This hub joins the flexible cup of a strain wave gear to the output bearing of a robot joint. Heights run along the joint axis from the bearing's outer end face.

- Crossed roller bearing 60 x 90 x 13 mm, at heights 0 to 13. The hub and the link's output flange clamp its inner ring between them. The flange enters the bore by 3 mm. The outer ring's end face begins 37.3 mm from the axis and must stay free.
- The gear cup's boss, 40 mm across, seats at height 16.
- A cable tube is pressed in from that side, through the cup's boss: pilot 20 mm, of which 4.5 mm enter the hub. Cables need a 16 mm way.
- Eight M5 screws pass through on a 15 mm radius, every 45° from 0°.
- Four 4 mm dowels on a 17 mm radius, at 22.5°, 112.5°, 202.5° and 337.5°, must carry the torque alone: 150 N m in use, 284 N m for a moment.

The clamp must close on the bearing and nothing else. So the hub's body starts at height 3.3, which leaves 0.3 mm to the flange's face, and the screws pull both shoulders onto the inner ring. The hub's shoulder is 68 mm across and 3 mm thick. It covers 4 mm of the ring and stays 3.3 mm inside the outer one.

The dowels set the material. At 284 N m each carries 284 / (4 × 0.017) = 4.2 kN. Over 12.7 mm of hub that is 82 MPa of bearing pressure, next to webs of only 1.8 mm between dowel and screw holes. Aluminium 7075-T6 takes this with a wide margin and stays light.

All surfaces are round, so the hub is turned from bar and drilled. The dowel holes are reamed together with the gear cup and cable tube, for a fit without play. The 20 mm bore is 5 mm deep, so the tube's pilot cannot bottom before its flange seats.

The part in OpenSCAD (millimetres):

```openscad
// Large output hub. The bearing's outer end face, height 0, lies at z = -53.5; heights run toward +z.

$fn = 180;
eps = 0.01;

EDGE = 0.3;  // lead-in on every turned edge
ROLLER_FIT = 0.005;  // a side, off the seat of a crossed roller bearing (g6)
CLEARANCE = 5.5;  // M5
OUTPUT_DOWEL_ANGLES = [22.5, 112.5, 202.5, 337.5];  // uneven, so that the output goes together one way only

// output bearing
roller = [60, 90, 13];
roller_z = -53.5;
roller_top = roller_z + roller[2];

// output
output_r = 15;
output_n = 8;
dowel = [4, 30];
dowel_r = 17;

// size 25 strain wave set
cup_z = -37.5;
boss_bore_r = 10;

// cable tube
tube_bore_r = 8;

seat = roller[0] / 2;
low = roller_z + 3.3;
pilot = cup_z - 5;
thick = cup_z - low;

module drill(d) {
    translate([0, 0, low - eps])
        cylinder(d = d, h = thick + 2 * eps);
}

// Hub, flexspline and shaft are reamed together, and the four pins are tight in all three, so the face cannot slip.
// Alone they take the gear's highest torque with 4.2 kN each and shear at 9.8. They clock the flange too; it and a ring on the cable tube's flange shut them in.
module output_dowels() {
    for (angle = OUTPUT_DOWEL_ANGLES)
        rotate(angle) translate([dowel_r, 0, 0]) drill(dowel[0]);
}

module output_screws() {
    for (k = [0 : output_n - 1])
        rotate(360 * k / output_n) translate([output_r, 0, 0]) drill(CLEARANCE);
}

module output_hub_outline() {
    fit_r = seat - ROLLER_FIT;
    rim_r = seat + 4;
    polygon([
        [tube_bore_r, low + EDGE], [tube_bore_r + EDGE, low],
        [fit_r - EDGE, low], [fit_r, low + EDGE],
        [fit_r, roller_top],
        [rim_r - EDGE, roller_top], [rim_r, roller_top + EDGE],
        [rim_r, cup_z - EDGE], [rim_r - EDGE, cup_z],
        [boss_bore_r + EDGE, cup_z], [boss_bore_r, cup_z - EDGE],
        [boss_bore_r, pilot],
        [tube_bore_r + EDGE, pilot], [tube_bore_r, pilot - EDGE]
    ]);
}

difference() {
    rotate_extrude() output_hub_outline();
    output_screws();
    output_dowels();
}
```
